Two lithium cells power a classroom robot. They lie side by side in this holder, joined in series, and pupils change them by hand. Measure from the holder's centre on the deck.

- Cells: 18.4 mm across, 65 to 70 mm long.
- Deck: two M3 holes, 9 mm to the front and rear.
- A second deck is 40 mm above. Screw heads hang 2.4 mm from it, 16 mm to each side and 7 mm forward. Cells leave to the rear.
- Wheels begin 25.5 mm forward, 32.5 mm to each side.
- Contacts: 0.25 mm brass, 8 mm wide, held by 3 mm eyelets; on the plus contacts their heads stand 0.6 mm proud. One conical spring per cell: 12.5 mm free, 1.4 mm closed, 0.9 N/mm. The front cell's spring is at the left end, the rear cell's at the right.
- Two 1.3 mm wires leave at the right end, from solder tags whose holes lie 11 mm from the eyelets, 52° down toward the middle.
- Cells must stay in when the robot is turned over.
- 10,000 a year.

Lifting a cell over the wall decides the height. At 20.5 mm the wall and an 18.4 mm cell need 38.9 of the 40 mm; the front cell leaves by the rear bay, clear of the screw heads.

The tray is moulded in ABS, 78 × 41.5 mm at its foot. That length leaves the spring 8.1 mm on a 65 mm cell and 3.1 mm on a 70 mm one, so it presses with 3.9 to 8.4 N. Each cell snaps under two lips that catch it by 0.5 mm, and short dividers back it opposite them. The rear wall has a gap 34 mm long, down to 4 mm, so a finger gets under the cell.

Saddles lift the cells to 3.4 mm, over the sunk screw heads. A low rib keeps the two wire joints apart. Openings in the floor let the mould form the lips' undersides; slides form the eyelet and wire holes in the end walls.

The plus contact's 0.25 mm edge would catch a cell's button, so a ramp above it leads the button past: over the rear cell's contact at the left end, over the front cell's at the right. A square underside would hook 0.25 mm over the mould's core, where neither the floor's openings nor the slides reach. The ramp's underside slopes up from the wall at 45°, so that the wall springs off. For that the slides form the whole outside of the end walls, up to the rim, and draw back first. Bent from the tray's corner, 6.6 mm from the ramp's near edge, the 2 mm wall strains by 1.5 × 2 × 0.25 / 6.6² = 1.7%; ABS bears about 2%.

The two cells lie opposite ways round, and without marks a pupil would have to guess. So a + and a −, 6 mm long, stand 0.4 mm up from the floor of each bay, 13 mm to either side of the middle. At the bay's end the free spring, 12.5 mm long, would cover the −; here both marks show through the rear gap, and lie 1.4 mm below the cell.

The part in CadQuery (millimetres):

```python
"""Battery tray. The front is toward -y, the left toward +x."""

from math import cos, radians, sin, tan
import cadquery as cq

DRAFT = 0.6
SHUT_DRAFT = 3  # on edges where the halves of a mould shut on each other
LEAD_IN = 0.3
M3_CLEAR = 3.2
HOLDER_HOLES = 18
TRAY_L, TRAY_W, TRAY_H, TRAY_R, TRAY_CROWN = 78, 41.5, 20.5, 4, 3
TRAY_END, TRAY_SIDE, TRAY_FLOOR = 2, 1.5, 1.6
TRAY_PARTING = TRAY_H - TRAY_CROWN
TRAY_GAP_L, TRAY_GAP_SLOPE, TRAY_FRONT_GAP_Z, TRAY_REAR_GAP_Z = 34, 3, 12, 4  # the rear gap lets a finger under the cell
TRAY_RIB_T, TRAY_RIB_Z = 1.2, 6  # the rib runs from end to end, and parts the two solder tags
TRAY_PAD_D, TRAY_PAD_Z, SADDLE_PITCH, SADDLE_Z = 9, 2.2, 40, 3.4  # the saddles keep the cells off the screws' heads
ROOT_R = 0.5  # at the roots of the walls
TRAY_PANEL_W, TRAY_PANEL_H, TRAY_PANEL_R, TRAY_PANEL = 32, 17, 1.5, 0.3
TRAY_RECESS_D, TRAY_RECESS, TRAY_SLIT_W, TRAY_SLIT_H, TRAY_SLIT_Z, TRAY_WIRE_D = 8, 0.7, 1.2, 7, 10, 1.8
CELL_D = 18.4
CELL_PITCH = 19.6
CELL_Z = SADDLE_Z + CELL_D / 2
LIP_X, LIP_L, LIP_CATCH, LIP_Z, LIP_LAND, LIP_LEAD, DIVIDER_L = 25, 5, 0.5, 16, 0.5, 3, 10
CONTACT_T, CONTACT_W, RAMP_W, RAMP_H = 0.25, 8, 6, 2.2  # a ramp leads a cell's button onto the plus contact
TRAY_LEAD, TRAY_LEAD_H = 0.8, 1.5  # on the end walls' inner edges
MARK_X, MARK_L, MARK_H = 13, 6, 0.4  # a + and a - on each bay's floor, clear of the spring and in sight through the rear gap
TAG_L = 11
TAG_ANGLE = 52
EYELET_CLEAR = 3.1
RECESS_X = TRAY_L / 2 - TRAY_RECESS + 0.1
TAG_TIP_Y, TAG_TIP_Z = CELL_PITCH / 2 - TAG_L * cos(radians(TAG_ANGLE)), CELL_Z - TAG_L * sin(radians(TAG_ANGLE))
SUNK_HEAD_D = 6.72


def slope(height, draft=DRAFT):
    """How far a moulded wall leans over this height."""
    return height * tan(radians(draft))


def rounded_rect(length, width, radius):
    """A rectangle with rounded corners."""
    return cq.Sketch().rect(length, width).vertices().fillet(radius)


def tray_block():
    """The tray's outside, up to its widest line."""
    return (
        cq.Workplane("XY")
        .placeSketch(rounded_rect(TRAY_L, TRAY_W, TRAY_R))
        .extrude(TRAY_PARTING, taper=-DRAFT)
    )


def tray_crown():
    """The rest of the outside, whose long sides round in toward the top."""
    lean = slope(TRAY_PARTING)
    foot, top, radius = TRAY_W / 2 + lean, TRAY_W / 2 + lean - TRAY_CROWN + 0.4, TRAY_CROWN + 0.2
    profile = (
        cq.Workplane("YZ")
        .moveTo(-foot, TRAY_PARTING)
        .radiusArc((-top, TRAY_H), radius)
        .lineTo(top, TRAY_H)
        .radiusArc((foot, TRAY_PARTING), radius)
        .close()
        .extrude(TRAY_L, both=True)
    )
    return (
        cq.Workplane("XY", origin=(0, 0, TRAY_PARTING))
        .placeSketch(rounded_rect(TRAY_L + 2 * lean, 2 * foot, TRAY_R + lean))
        .extrude(TRAY_CROWN, taper=DRAFT)
        .intersect(profile)
    )


def tray_end_openings(reach=1):
    """The sunk panel, the eyelet holes with their recesses, the slit and the wire holes of the end wall at +x."""
    inside, outside = TRAY_L / 2 - TRAY_END - 0.2, TRAY_L / 2 + reach
    panel = TRAY_L / 2 - TRAY_PANEL + 0.1
    eyelets = [(e * CELL_PITCH / 2, CELL_Z) for e in (-1, 1)]
    sunk_panel = (
        cq.Workplane("YZ", origin=(panel, 0, TRAY_H / 2))
        .rect(TRAY_PANEL_W, TRAY_PANEL_H)
        .extrude(outside - panel)
        .edges("|X")
        .fillet(TRAY_PANEL_R)
    )
    recesses = (
        cq.Workplane("YZ", origin=(RECESS_X, 0, 0))
        .pushPoints(eyelets)
        .circle(TRAY_RECESS_D / 2)
        .extrude(outside - RECESS_X)
    )
    holes = (
        cq.Workplane("YZ", origin=(inside, 0, 0))
        .pushPoints(eyelets)
        .circle(EYELET_CLEAR / 2)
        .pushPoints([(e * TAG_TIP_Y, TAG_TIP_Z) for e in (-1, 1)])
        .circle(TRAY_WIRE_D / 2)
        .pushPoints([(0, TRAY_SLIT_Z)])
        .rect(TRAY_SLIT_W, TRAY_SLIT_H)
        .extrude(outside - inside)
    )
    return sunk_panel.union(recesses).union(holes)


def four_places(shape):
    """The shape at both lips of the rear wall, and mirrored to the front wall."""
    pair = shape.translate((-LIP_X, 0, 0)).union(shape.translate((LIP_X, 0, 0)))
    return pair.mirror("XZ", union=True)


def tray_lips():
    """The four lips, and the windows under them, through which the mould forms their undersides."""
    tip, wall = (CELL_PITCH + CELL_D) / 2 - LIP_CATCH, TRAY_W / 2 - TRAY_SIDE + slope(LIP_Z - TRAY_FLOOR)
    root, shut = wall + LIP_LAND / 2, slope(LIP_Z, SHUT_DRAFT)
    lip = (
        cq.Workplane("YZ")
        .polyline([(tip, LIP_Z), (root, LIP_Z - root + tip), (root, LIP_Z + LIP_LAND + LIP_LEAD), (tip, LIP_Z + LIP_LAND)])
        .close()
        .extrude(LIP_L / 2, both=True)
    )
    inner, outer = tip - LIP_LAND, wall + slope(LIP_Z)
    window = (
        cq.Workplane("XY")
        .moveTo(0, (outer + inner - shut) / 2)
        .rect(LIP_L + 2 * shut, outer - inner + shut)
        .workplane(offset=LIP_Z)
        .moveTo(0, (wall + inner) / 2)
        .rect(LIP_L, wall - inner)
        .loft(ruled=True)
    )
    return four_places(lip), four_places(window)


def tray_gaps():
    """The finger gaps in the long walls, drawn on past them."""
    gap, top = TRAY_GAP_L / 2, TRAY_H + 1
    front, rear = [
        cq.Workplane("XZ")
        .polyline([(-gap, z), (gap, z), (gap + TRAY_GAP_SLOPE, top), (-gap - TRAY_GAP_SLOPE, top)])
        .close()
        .extrude(way * TRAY_W)
        for z, way in ((TRAY_FRONT_GAP_Z, 1), (TRAY_REAR_GAP_Z, -1))
    ]
    return front.union(rear)


def on_floor():
    """A workplane on the tray's floor."""
    return cq.Workplane("XY", origin=(0, 0, TRAY_FLOOR))


end = TRAY_L / 2 - TRAY_END
ramp = CELL_Z + CONTACT_W / 2 + 0.1
lips, windows = tray_lips()
leads = (
    cq.Workplane("XZ")
    .polyline([(end, TRAY_H - TRAY_LEAD_H), (end + TRAY_LEAD, TRAY_H), (end, TRAY_H)])
    .close()
    .extrude(TRAY_PANEL_W / 2, both=True)
)
# The underside rises from the wall at 45 degrees, so that the wall springs off the core once the end slides are back
ramps = (
    cq.Workplane("XZ", origin=(0, CELL_PITCH / 2, 0))
    .polyline([
        (end + slope(ramp - TRAY_FLOOR) - CONTACT_T, ramp + CONTACT_T),
        (end + LEAD_IN, ramp + slope(ramp - TRAY_FLOOR) - LEAD_IN),
        (end + LEAD_IN, ramp + RAMP_H),
        (end + slope(ramp + RAMP_H - TRAY_FLOOR), ramp + RAMP_H),
    ])
    .close()
    .extrude(RAMP_W / 2, both=True)
)
cavity = (
    on_floor()
    .placeSketch(rounded_rect(2 * end, TRAY_W - 2 * TRAY_SIDE, TRAY_R - TRAY_SIDE))
    .extrude(TRAY_H, taper=-DRAFT)
    .faces("<Z")
    .edges()
    .fillet(ROOT_R)
)
tray = tray_block().union(tray_crown()).cut(cavity).cut(tray_gaps())

rib = on_floor().rect(TRAY_L - TRAY_END, TRAY_RIB_T).extrude(TRAY_RIB_Z - TRAY_FLOOR, taper=DRAFT)
dividers = (
    on_floor()
    .rarray(2 * LIP_X, 1, 2, 1)
    .rect(DIVIDER_L, TRAY_RIB_T)
    .extrude(LIP_Z + LIP_LAND - TRAY_FLOOR, taper=DRAFT)
)
saddles = (
    on_floor()
    .rarray(SADDLE_PITCH, CELL_PITCH, 2, 2)
    .rect(TRAY_RIB_T, CELL_D / 2)
    .extrude(SADDLE_Z - TRAY_FLOOR, taper=DRAFT)
)
# Four bars, of which the two toward the plus contacts are crossed
bars = (
    on_floor()
    .rarray(2 * MARK_X, CELL_PITCH, 2, 2)
    .rect(MARK_L, TRAY_RIB_T)
    .extrude(MARK_H, taper=DRAFT)
)
cross_bars = (
    on_floor()
    .pushPoints([(MARK_X, CELL_PITCH / 2), (-MARK_X, -CELL_PITCH / 2)])
    .rect(TRAY_RIB_T, MARK_L)
    .extrude(MARK_H, taper=DRAFT)
)
tray = tray.union(rib).union(dividers).union(saddles).union(bars).union(cross_bars)
for y in (-HOLDER_HOLES / 2, HOLDER_HOLES / 2):
    pad = cq.Solid.makeCone(
        TRAY_PAD_D / 2 + 1, TRAY_PAD_D / 2, TRAY_PAD_Z - TRAY_FLOOR, pnt=cq.Vector(0, y, TRAY_FLOOR)
    )
    tray = tray.union(cq.Workplane(obj=pad))

tray = tray.cut(windows).union(lips)
openings = tray_end_openings()
for angle in (0, 180):
    turn = ((0, 0, 0), (0, 0, 1), angle)
    tray = tray.cut(leads.rotate(*turn)).union(ramps.rotate(*turn)).cut(openings.rotate(*turn))

tray = (
    tray.copyWorkplane(cq.Workplane("XY", origin=(0, 0, TRAY_PAD_Z)))
    .pushPoints([(0, -HOLDER_HOLES / 2), (0, HOLDER_HOLES / 2)])
    .cskHole(M3_CLEAR, SUNK_HEAD_D, 90, TRAY_PAD_Z)
)

result = tray
```
